Design the sheet for the stator stack of an eight-pole servo motor. The stack is 146 mm long, and we build 5,000 a year, which means over a million sheets; the price of the strip counts.

Twelve coils sit one to a tooth, each of 41 turns of 1.7 mm wire over a 0.25 mm liner. Finished coils nearly touch, so there is no room to wind them in a closed ring. The rotor is 104 in diameter and needs 1 mm of clearance all round.

An aluminium housing with a bore of 165 is shrunk on. It must still grip at 105 °C against 119 N m. An M6 set screw in the housing points at the axis behind the top tooth and reaches in to radius 78.5; it clocks the stack.

The flux turns at 100 Hz at rated speed and 200 Hz at most.

Coils that can't be wound in a ring call for loose segments, yet twelve loose pieces a layer would be slow to stack. So each sheet is stamped whole, with its joints lanced: a tongue 6.5 mm wide is cut on three sides, and a web of about 0.5 mm remains at each end. The bonded stack is snapped apart there, wound, and closed again on its tongues.

Strip of 0.5 mm M400-50A keeps eddy loss modest at 100 Hz. Strip of 0.35 would take 417 sheets instead of 292 and costs more. It is bought with an insulating varnish that also bonds the stack.

Teeth are 15 wide. The yoke carries half a tooth's flux each way and is 7.5 at its narrowest. The slot mouth is 3 mm.

The outside is 165.22: of that 0.22 mm of shrink, 0.06 is left at 105 °C. The set screw's groove lies behind a tooth, where the flux parts.

CAD program (build123d, mm):

```python
"""Stator lamination. Twelve segments, lanced apart but for the webs that keep the sheet whole until the stack is bonded."""

from math import cos, radians
from build123d import *

STATOR_D = 165
SHRINK_FIT = 0.22
STATOR_SHEET = 0.5
TEETH = 12
STATOR_BORE, TOOTH_W, SHOE_BACK, SHOE_TIP, SLOT_FLOOR, SLOT_MOUTH = 106, 15, 55.5, 54.2, 72.5, 3
JOINT_GAP, TONGUE_R, TONGUE_W, TONGUE_L = 0.02, 78.85, 6.5, 1.5  # a lanced tongue joins two segments, and leaves a web of 0.5 on each side
LOCK_L = 10
LOCK_GROOVE_W = 6.1
LOCK_FLOOR = 78.5


def outline(points, plane=Plane.XY):
    """A closed outline; a third number rounds that corner."""
    with BuildSketch(plane) as sketch:
        Polygon(*[p[:2] for p in points], align=None)
        for x, y, radius in (p for p in points if len(p) == 3):
            fillet(sketch.vertices().sort_by_distance((x, y, 0))[0], radius)
    return sketch.sketch


def annulus(outer, inner, z=0):
    with BuildSketch(Plane.XY.offset(z)) as sketch:
        Circle(outer / 2)
        Circle(inner / 2, mode=Mode.SUBTRACT)
    return sketch.sketch


def slot_outline():
    """A stator slot about the x axis: mouth, shoe tip, shoe root, the corner at the tooth, and the middle of its floor."""
    half = 180 / TEETH
    corners = [Vector(x, TOOTH_W / 2).rotate(Axis.Z, -half) for x in (SHOE_BACK, SLOT_FLOOR)]
    side = [(STATOR_BORE / 2 - 2, -SLOT_MOUTH / 2), (SHOE_TIP, -SLOT_MOUTH / 2), *[(p.X, p.Y) for p in corners]]
    return outline([*side, (SLOT_FLOOR / cos(radians(half)), 0), *[(x, -y) for x, y in side[::-1]]])


def toothed_ring():
    """The stator's section, with the groove for the set screw behind the upper tooth."""
    with BuildSketch() as sketch:
        add(annulus(STATOR_D + SHRINK_FIT, STATOR_BORE))
        with PolarLocations(0, TEETH, 180 / TEETH):
            add(slot_outline(), mode=Mode.SUBTRACT)
        with Locations((0, LOCK_FLOOR)):
            RectangleRounded(LOCK_GROOVE_W, LOCK_L, 0.5, align=(Align.CENTER, Align.MIN), mode=Mode.SUBTRACT)
    return sketch.sketch


with BuildSketch() as joint:
    Rectangle(TONGUE_W, TONGUE_L)
    with Locations((0, -JOINT_GAP)):
        Rectangle(TONGUE_W - 2 * JOINT_GAP, TONGUE_L, mode=Mode.SUBTRACT)
with BuildPart() as lamination:
    with BuildSketch():
        add(toothed_ring())
        with PolarLocations(TONGUE_R, TEETH, 180 / TEETH):
            add(joint.sketch, mode=Mode.SUBTRACT)
    extrude(amount=STATOR_SHEET)

result = lamination.part
```
